Under the front left corner of a serving robot's steel dish pan, this part houses a distance sensor that looks ahead. Measure from the point where the rim's front and side would meet but for its 6 mm corner radius, on its top face: inboard, back and down. The flange is 0.76 mm thick with its edge turned down 4 mm. A rubber sensing edge covers it in front, and plain rubber trim of the same section at the side, standing 4 mm out, gripping 4 mm in and reaching 8 mm down; the sensing edge must touch an obstacle first, and its 2.5 mm lead comes inward at 18 mm from the corner. At 20 mm down the pan's wall is 22 mm inboard and 17 mm back, with a 48 mm corner radius and 5 degrees of lean. The sensor is 18 x 8 x 12 mm, with its face centred 16 mm inboard, 4 mm back and 14 mm down, turned 18 degrees toward the robot's middle; its plug leaves to the rear. Up to 150 N may reach the part in a collision. It comes off when the pan is washed; the flange is drilled to suit. 150 a year.

The part fills an odd space between a flange, a curved leaning wall and a rubber edge, and holds a turned pocket. Printing it in PA12 powder gives all that without a tool.

The lower block is 36 x 36 x 12 mm, from 8 to 20 mm down, right under the rubber. Its front is flush with the rim, so the sensing edge meets an obstacle of its own height 4 mm earlier. A table top that ends 8 to 20 mm below the rim passes under the rubber and strikes this part unfelt. There the part as drawn misses the need that the sensing edge touches first, and the robot depends on the distance sensor. The block must reach 10 mm lower and carry a second length of sensing edge across its front, from 20 to 30 mm down and standing 4 mm out, wired in series with the first. A table top 18 mm thick then overlaps it by at least 8 + 18 - 20 = 6 mm. It starts 6 mm below the sensor's middle, as the first ends 6 mm above it, so it leaves the view as free. The upper part rises to the flange and starts 4.3 mm in, 0.3 mm clear of the rubber's grip.

The back is cut to the pan's own shape, so the wall shares a push with the screws. It touches only round the pan's corner, about 49 degrees off square to a push from straight ahead: of 150 N the wall takes 150 x cos 49 = 98 N, and the screws hold 150 x sin 49 = 113 N sideways. On two inserts of 4 x 5 mm that is 2.8 MPa, little for PA12, which yields at about 45 MPa.

The sensor's pocket is 18.4 x 8.4 mm, with a 7 mm passage to the rear for its plug. A groove 3 mm wide takes the edge's lead. Two 4 mm holes, at 29 and 9 mm and at 9 and 29 mm from the corner, take M3 threaded inserts for screws through the flange, so it comes off again and again.

The part in CadQuery (millimetres):

```python
"""Left corner guard."""

from math import cos, radians, sin, tan
import cadquery as cq

PAN_W = 600
PAN_L = 360
PAN_H = 70
PAN_T = 0.76
PAN_FLOOR = (548, 318)
PAN_DRAFT = 5
PAN_CORNER_R = 44
PAN_RIM_R = 4
TRIM_GRIP = 4
TRIM_DOWN = 8
GUARD_L, GUARD_T, GUARD_PLAY = 36, 12, 0.3
GUARD_SCREWS, GUARD_INSERT, GUARD_GROOVE = ((29, 9), (9, 29)), (3, 4, 5), (18, 3)  # the two screws, the inserts and the groove for the edge's lead
NEAR_SENSOR, NEAR_TOE, NEAR_IN = (18, 8, 12), 18, (16, 4)  # distance sensor in each corner guard, turned toward the middle


def pan_corner():
    """The pan's round corner and what lies above its flange, from the corner of the flange."""
    draft = radians(PAN_DRAFT)
    rim_z = -PAN_T - PAN_RIM_R
    rim_x = PAN_CORNER_R + (PAN_H + rim_z) * tan(draft) + PAN_RIM_R / cos(draft)

    def on_rim(angle):
        return rim_x + PAN_RIM_R * cos(radians(angle)), rim_z + PAN_RIM_R * sin(radians(angle))

    center = ((PAN_W - PAN_FLOOR[0]) / 2 + PAN_CORNER_R, (PAN_L - PAN_FLOOR[1]) / 2 + PAN_CORNER_R, 0)
    return (
        cq.Workplane("XZ", origin=center)
        .moveTo(0, -PAN_H)
        .lineTo(PAN_CORNER_R, -PAN_H)
        .lineTo(*on_rim(180 - PAN_DRAFT))
        .threePointArc(on_rim(135 - PAN_DRAFT / 2), (rim_x, -PAN_T))
        .lineTo(3 * GUARD_L, -PAN_T)
        .lineTo(3 * GUARD_L, 5)
        .lineTo(0, 5)
        .close()
        .revolve(360, (0, 0), (0, 1))
    )


def make_right_corner_guard():
    """It houses a sensor that looks ahead at the height of the pan. It is screwed up against the flange, backs on the pan's wall, and stays 4 mm behind the sensing edge's front."""
    lip = TRIM_GRIP + GUARD_PLAY
    base = (
        cq.Workplane("XY", origin=(0, 0, -TRIM_DOWN - GUARD_T))
        .box(GUARD_L, GUARD_L, GUARD_T, centered=False)
        .edges("|Z")
        .fillet(2)
    )
    groove = (
        cq.Workplane("XY", origin=(GUARD_GROOVE[0], lip, -TRIM_DOWN))
        .rect(GUARD_GROOVE[1], 2 * GUARD_L)
        .extrude(TRIM_DOWN)
    )
    top = (
        cq.Workplane("XY", origin=(lip, lip, -TRIM_DOWN))
        .box(GUARD_L - lip, GUARD_L - lip, TRIM_DOWN - PAN_T, centered=False)
        .edges("|Z")
        .fillet(2)
        .cut(groove)
    )

    # the face of the sensor, its normal to the front
    toe = radians(NEAR_TOE)
    seat = cq.Plane(
        origin=(NEAR_IN[0], NEAR_IN[1], -TRIM_DOWN - GUARD_T / 2),
        xDir=(cos(toe), sin(toe), 0),
        normal=(sin(toe), -cos(toe), 0),
    )
    sensor = (
        cq.Workplane(seat)
        .workplane(offset=-NEAR_SENSOR[2])
        .rect(NEAR_SENSOR[0] + 0.4, NEAR_SENSOR[1] + 0.4)
        .extrude(GUARD_L)
    )
    plug = (
        cq.Workplane("XZ", origin=seat.toWorldCoords((0, 0, 2 - NEAR_SENSOR[2])).toTuple())
        .circle((NEAR_SENSOR[1] - 1) / 2)
        .extrude(-GUARD_L)
    )  # for the sensor's plug
    screws = (
        cq.Workplane("XY")
        .pushPoints(GUARD_SCREWS)
        .circle(GUARD_INSERT[1] / 2)
        .extrude(-(GUARD_INSERT[2] + 2))
    )
    return base.union(top).cut(pan_corner()).cut(sensor).cut(plug).cut(screws)


result = make_right_corner_guard().mirror("YZ")
```
